A cabinet floor of 1.52 stainless sheet has a large cable opening, and its rear edge needs stiffening against the pull of cables and the clamping of a sealed entry plate.

With y measured back from the cabinet's front plane, the opening ends at y = 147. A row of M4 screws lies at y = 155.5, and their nuts take an 11 mm socket. The back wall's inner face is at y = 183.5. Two side rails, 14 high, have their inner faces 248 apart and end at y = 173. A mounting plate hangs above, its lower edge 23.5 over the floor. The floor may take no more holes, and it is washed with mild detergent now and then.

An upright strip resists bending far better than a flat one, so this is an angle: an upright 14 high with one flange at the top. It is cut from 1.52 sheet in 304, which welds to the floor without a change of metal, and needs one bend.

It is 248 long and closes the space between the side rails at their own height. The upright's front face stands at y = 165. That is 9.5 behind the screws, and the socket needs 5.5.

The flange turns away from the opening, so cables meet a rounded bend and not a cut edge. It is 8 wide overall, which leaves 10.5 to the back wall. The top is 9.5 below the mounting plate.

CAD program (build123d, mm):

```python
"""Back rail. Angle that stands on the floor behind the cable entry.

Here y = 0 is the upright's front face, 165 behind the cabinet's front plane, and z = 0 is the floor's upper face.
"""

from build123d import *

SHEET = 1.52
FRAME_W = 248
RAIL_H = 14
BACK_RAIL_W = 8


def folded(midline, thickness=SHEET):
    """Section of a sheet that is folded along the corners of its midline."""
    with BuildSketch() as section:
        with BuildLine():
            FilletPolyline(*midline, radius=1.5 * thickness)
        trace(line_width=thickness)
    return section.sketch


mid = SHEET / 2
with BuildPart() as rail:
    with BuildSketch(Plane.YZ):
        add(folded([(mid, 0), (mid, RAIL_H - mid), (BACK_RAIL_W, RAIL_H - mid)]))
    extrude(amount=FRAME_W / 2, both=True)

result = rail.part
```
